A robot vacuum sweeps dirt from skirting boards with a rotating brush at each front corner. We need the hub that holds the bristles: two per robot, 200,000 a year, and spares that owners change without tools.

Heights are from the floor, on the shaft's axis. The shaft is 7 mm across down to z = 15.8, then a 4.8 mm square down to 8.6, split into two springy prongs. Each prong has a barb 2.6 mm wide that stands 0.4 mm out of its face, with a sloping shoulder just above z = 10.3. A felt washer, 14 mm outside and 1.5 thick, lies against the body at z = 17 and should be squeezed lightly to keep hair out.

Three bought nylon tufts, 3 mm across at the bound root, sweep a radius of 85 mm and must press on the floor. Torque is limited to 0.12 N m. Keep 5 mm of ground clearance.

Bristles press on the floor only if they are aimed at it. Three arms, 120° apart, end at a radius of 23 mm and point the tufts 15° down. Left straight, a tuft would end about 7 mm under the floor at full radius, so it bends and presses.

The tufts are glued into grooves that are open at the top. They drop in from above, and the mould needs no slides for them.

Nylon 6, injection moulded, is tough enough for knocks. If one tuft catches at its tip, 0.12 N m gives 1.4 N. At the arm's root, 72 mm away, that is 102 N mm and under 4 MPa in the 6.2 mm wide arm, groove deducted.

The socket is 4.92 mm square and 7.6 mm deep. Four windows from below, each 3.2 mm wide, form the ledges that the barbs catch under, so the hub clicks on and pulls off. They leave the socket's floor on four webs 0.9 mm wide, which is enough, as the shaft ends 0.4 mm above it. Each side of the socket has its window because the square goes on in four positions: with windows in only two sides, a hub fitted a quarter turn out never clicks, and only friction holds it. Its top at z = 15.8 squeezes the felt to 1.2 mm. The underside is a 26 mm dome, hollow above, whose lowest point is 6 mm off the floor.

The part in FreeCAD (millimetres):

```python
"""Brush hub."""

from math import acos, atan2, cos, degrees, hypot, radians, sin, tan

import FreeCAD as App
import Part
from FreeCAD import Vector

THIN = 1.8
DRAFT = 0.6
LEAD_IN = 0.3
HUB_D, HUB_Z, HUB_TOP, HUB_ARM_R, HUB_SQUARE = 26, 6, 15.8, 23, 4.8
TUFT_Z, TUFT_D, TUFT_ROOT, TUFT_RAKE = 9.3, 3, 13.5, 15  # a straight tuft would end 7 under the floor
PRONG_Z = 8.6
BARB_Z = 10.3
BARB = 0.45
BARB_W = 2.6
Z_AXIS = Vector(0, 0, 1)


def polar(r, angle, at=(0, 0)):
    return Vector(at[0] + r * cos(radians(angle)), at[1] + r * sin(radians(angle)), 0)


def outline(points):
    """A polygon; a corner with a third number is rounded to that radius."""
    corners = [Vector(p[0], p[1], 0) for p in points]
    edges, starts, ends = [], [], []
    for i, corner in enumerate(corners):
        radius = points[i][2] if len(points[i]) == 3 else 0
        if not radius:
            starts.append(corner)
            ends.append(corner)
            continue
        back = (corners[i - 1] - corner).normalize()
        ahead = (corners[(i + 1) % len(corners)] - corner).normalize()
        half = back.getAngle(ahead) / 2
        inward = (back + ahead).normalize()
        starts.append(corner + back * (radius / tan(half)))
        ends.append(corner + ahead * (radius / tan(half)))
    for i, corner in enumerate(corners):
        if len(points[i]) == 3 and points[i][2]:
            radius = points[i][2]
            back = (corners[i - 1] - corner).normalize()
            ahead = (corners[(i + 1) % len(corners)] - corner).normalize()
            half = back.getAngle(ahead) / 2
            inward = (back + ahead).normalize()
            middle = corner + inward * (radius / sin(half) - radius)
            edges.append(Part.Arc(starts[i], middle, ends[i]).toShape())
        edges.append(Part.LineSegment(ends[i], starts[(i + 1) % len(corners)]).toShape())
    return Part.Wire(edges)


def oblong(x0, x1, y0, y1, r=0):
    return outline([(x0, y0, r), (x1, y0, r), (x1, y1, r), (x0, y1, r)])


def centred(length, width, r=0, at=(0, 0)):
    """The limits and corner radius of an oblong about a point."""
    return at[0] - length / 2, at[0] + length / 2, at[1] - width / 2, at[1] + width / 2, r


def belt(*circles):
    """The outline of a belt laid counter-clockwise round circles (x, y, r)."""
    pairs = list(zip(circles, circles[1:] + circles[:1]))
    normals = [degrees(atan2(b[1] - a[1], b[0] - a[0]) - acos((a[2] - b[2]) / hypot(b[0] - a[0], b[1] - a[1]))) for a, b in pairs]
    edges = []
    for (a, b), before, after in zip(pairs, normals[-1:] + normals, normals):
        middle = before + (after - before) % 360 / 2
        edges.append(Part.Arc(polar(a[2], before, a), polar(a[2], middle, a), polar(a[2], after, a)).toShape())
        edges.append(Part.LineSegment(polar(a[2], after, a), polar(b[2], after, b)).toShape())
    return Part.Wire(edges)


def prism(limits, z0, z1, draft=DRAFT):
    """An oblong (x0, x1, y0, y1, r) at z0, drawn to z1 and narrowing by the draft."""
    x0, x1, y0, y1, r = limits
    inset = abs(z1 - z0) * tan(radians(draft))
    start = oblong(x0, x1, y0, y1, r)
    end = oblong(x0 + inset, x1 - inset, y0 + inset, y1 - inset, r - inset if r else 0)
    start.translate(Vector(0, 0, z0))
    end.translate(Vector(0, 0, z1))
    return Part.makeLoft([start, end], True, True)


def turned(points):
    """A profile (r, z), revolved about Z."""
    face = Part.Face(outline(points))
    face.rotate(Vector(0, 0, 0), Vector(1, 0, 0), 90)
    return face.revolve(Vector(0, 0, 0), Z_AXIS, 360)


def square_socket(side, corner, z0, z1):
    lead_in_z = z0 + (LEAD_IN + 0.1) * (1 if z1 > z0 else -1)
    return [
        prism(centred(side, side, corner), z0, z1),
        prism(centred(side + 2 * LEAD_IN, side + 2 * LEAD_IN, corner + LEAD_IN), z0, lead_in_z, 45),
    ]


HUB_WAIST = TUFT_Z + 1.2


def barb_windows():
    """They let the mould form the ledges that the barbs catch under, in all four sides, as the square goes on in four positions."""
    window = prism(centred(1.2, BARB_W + 0.6, 0, (HUB_SQUARE / 2 + 0.4, 0)), HUB_Z, BARB_Z + BARB - 0.1)
    return [window.rotated(Vector(0, 0, 0), Z_AXIS, 90 * k) for k in range(4)]


def raked(profile, r0, r1):
    """A front profile (y, z) as it stands at the end of a hub's arm, drawn along the tuft from r0 to r1."""
    fall = tan(radians(TUFT_RAKE))
    face = Part.Face(profile)
    # A third of a turn about the diagonal takes x to y and y to z
    face.Placement = App.Placement(Vector(r0, 0, (HUB_ARM_R - r0) * fall), App.Rotation(Vector(1, 1, 1), 120))
    return face.extrude(Vector(r1 - r0, 0, (r0 - r1) * fall))


def on_arms(shape):
    return [shape.rotated(Vector(0, 0, 0), Z_AXIS, 120 * k) for k in range(3)]


r = HUB_D / 2
hub = turned([(0, HUB_Z + 0.8), (4.6, HUB_Z + 0.8), (5.2, HUB_Z), (6, HUB_Z), (r - 1, HUB_Z + 2.4, 3), (r, HUB_WAIST), (r - 0.1, HUB_TOP), (0, HUB_TOP)])
lower, upper = [prism((10, HUB_ARM_R, -3.1, 3.1, 0.5), HUB_WAIST, z, 1) for z in (HUB_Z, HUB_TOP)]
bar = lower.fuse(upper)
arm = bar.common(raked(oblong(-4, 4, HUB_Z + 0.4, TUFT_Z + 2.4), 9, HUB_ARM_R + 1))
hub = hub.fuse(on_arms(arm)).removeSplitter()
hub = hub.cut(turned([(4.7, HUB_TOP), (4.8, HUB_Z + 2.2), (6, HUB_Z + 2.2), (r - 2.1, HUB_Z + 4.2, 2), (r - THIN, HUB_TOP)]))
# The tufts lie in raked grooves that are open at the top
groove = raked(belt((0, TUFT_Z, TUFT_D / 2 + 0.02), (0, HUB_TOP, TUFT_D / 2 + 0.1)), TUFT_ROOT, HUB_ARM_R + 1)
hub = hub.cut(on_arms(groove))
for pocket in square_socket(HUB_SQUARE + 0.12, 0.5, HUB_TOP, PRONG_Z - 0.4):
    hub = hub.cut(pocket)
hub = hub.cut(barb_windows())

result = hub
Part.show(result)
```
